A drive rod passes through the top plate of an outdoor drive cabinet and sways as it works. An acetal shutter, 110 × 38 × 2 mm, rides on the rod and covers the plate's 72 × 32 mm slot. This part lies on the plate round the shutter, under a steel lid. It must keep water on the plate from running into the slot, and must guide the shutter without gripping it.

From the slot's centre:
- the shutter's middle travels from −15.3 to +13.4 mm lengthways
- four M5 screws of the lid stand at ±82 mm lengthways and ±15 mm across
- the lid reaches ±90 mm lengthways
- the edge of a steel beam stands 25 mm in front

The cabinet is to be IP54 at −30 to +40 °C, and the shutter moves at least 2000 times each way. We build 400 cabinets a year.

The part has to be seal, spacer and guide at once, so it is a closed frame die-cut from 2.5 mm EPDM sheet. EPDM stays elastic at −30 °C.

The thickness sets the shutter's freedom. Over a 2 mm shutter it leaves 0.5 mm before the screws are tightened. As drawn, nothing stops them there. A squeeze of 0.3 mm makes the 5.2 mm long sides 5.9 mm wide, which is 0.35 mm more on each side and closes the shutter's side gap; at 0.5 mm the lid clamps the shutter. Before the part is made, its four holes must grow from 5.5 to 8 mm, to take steel spacer rings 5.3 × 8 × 2.5 mm round the screws. The rings leave the rubber almost unsqueezed, so the frame must also be stuck to the plate all round to keep the water out.

The opening is 146 × 38.6 mm. Across, the shutter has 0.3 mm on each side and is guided. Lengthways it can move 18 mm either way, and it needs 15.3 mm.

The beam's edge leaves room for an outside width of 49 mm, which leaves long sides of only 5.2 mm. An M5 screw won't fit there, so all four 5.5 mm holes lie in the ends, which are 17 mm wide. The outside length of 180 mm follows the lid.

The part in OpenSCAD (millimetres):

```openscad
// Shutter gasket.

$fn = 96;

SHUTTER_WAY = [146, 38.6];
SHUTTER_LID = [180, 49];
SHUTTER_GASKET_T = 2.5;
SHUTTER_SCREWS = corners_of(164, 30);
eps = 0.01;

function corners_of(width, height) =
    [for (i = [-1, 1], j = [-1, 1]) [i * width / 2, j * height / 2]];

module rounded(size, radius) {
    offset(r = radius)
        square([size[0] - 2 * radius, size[1] - 2 * radius], center = true);
}

module drill(diameter, depth, places) {
    for (place = places)
        translate([place[0], place[1], -eps])
            cylinder(d = diameter, h = depth + 2 * eps);
}

opening = SHUTTER_WAY;
thickness = SHUTTER_GASKET_T;

difference() {
    linear_extrude(thickness)
        rounded(SHUTTER_LID, 5);
    translate([0, 0, -eps])
        linear_extrude(thickness + 2 * eps)
            rounded(opening, 3);
    drill(5.5, thickness, SHUTTER_SCREWS);
}
```
